Design the ring that clamps the outer rings of a pinion's taper bearings in an aluminium housing, so that the pinion has no end float. Measure from the face of the outer ring.

- Housing thread: M36 × 1.5, starting 0.2 mm from that face. The outer ring is 35 mm across and goes in through this thread, so the thread's core is drilled to 35.05 mm.
- The bearing's inner ring, 27 mm across, turns and stands 1.75 mm proud of the face.
- A shaft nut, 25 mm across, turns on the shaft from 1.75 to 6.75 mm. It is fitted first.
- Room along the axis: 13 mm.
- Clamp force 9 kN, at a tightening torque of about 50 N·m; peak pinion thrust 4 kN.
- Oil or grease inside.
- 9,000 a year, three in each robot.

It must go in over a shaft nut that is already tight, so the bore comes first: 28 mm, 1.5 mm clear of the nut all round. At the bearing end it opens to 31 mm for 3 mm, which clears the proud inner ring and leaves a narrow rim to press on the outer ring alone.

That rim is 92 mm² after its chamfers, so 9 kN gives 98 MPa. C45 takes this unhardened.

The thread is 7 mm long. A 34 mm nose at each end, 2.5 mm long, guides the ring in and keeps the thread off the bearing. Thread and nose are turned in one chucking, so the rim is square to the thread and loads the bearing evenly.

Two crossed slots, 5 mm wide and 2.2 mm deep, take a four-pronged spanner. They end before the thread starts. The whole ring is 12 mm long.

The part in CadQuery (millimetres):

```python
"""Cup nut."""

import cadquery as cq

CUP_SHOULDER = 31
CUP_THREAD, CUP_NUT_LENGTH, CUP_NUT_NOSE = 36, 12, (34, 2.5)  # M36x1.5; the housing's core is drilled 35.05, so that the bearings' outer rings pass
BORE = 28
SHOULDER_DEPTH = 3
EDGE = 0.3
SLOT_WIDTH, SLOT_DEPTH = 5, 2.2

nose, nose_length = CUP_NUT_NOSE[0] / 2, CUP_NUT_NOSE[1]
thread, shoulder, bore = CUP_THREAD / 2, CUP_SHOULDER / 2, BORE / 2

# (radius, z) along the outside, then back down the bore, with each outer corner chamfered
outside = [
    (nose - EDGE, 0),
    (nose, EDGE),
    (nose, nose_length),
    (thread - EDGE, nose_length),
    (thread, nose_length + EDGE),
    (thread, CUP_NUT_LENGTH - nose_length - EDGE),
    (thread - EDGE, CUP_NUT_LENGTH - nose_length),
    (nose, CUP_NUT_LENGTH - nose_length),
    (nose, CUP_NUT_LENGTH - EDGE),
    (nose - EDGE, CUP_NUT_LENGTH),
]
inside = [
    (bore + EDGE, CUP_NUT_LENGTH),
    (bore, CUP_NUT_LENGTH - EDGE),
    (bore, SHOULDER_DEPTH + EDGE),
    (bore + EDGE, SHOULDER_DEPTH),
    (shoulder, SHOULDER_DEPTH),
    (shoulder, EDGE),
    (shoulder + EDGE, 0),
]

piece = cq.Workplane("XZ").polyline(outside + inside).close().revolve(360, (0, 0), (0, 1))

# spanner slots
for size in ((44, SLOT_WIDTH), (SLOT_WIDTH, 44)):
    slot = cq.Workplane("XY", origin=(0, 0, CUP_NUT_LENGTH - SLOT_DEPTH)).rect(*size).extrude(SLOT_DEPTH)
    piece = piece.cut(slot)

result = piece
```
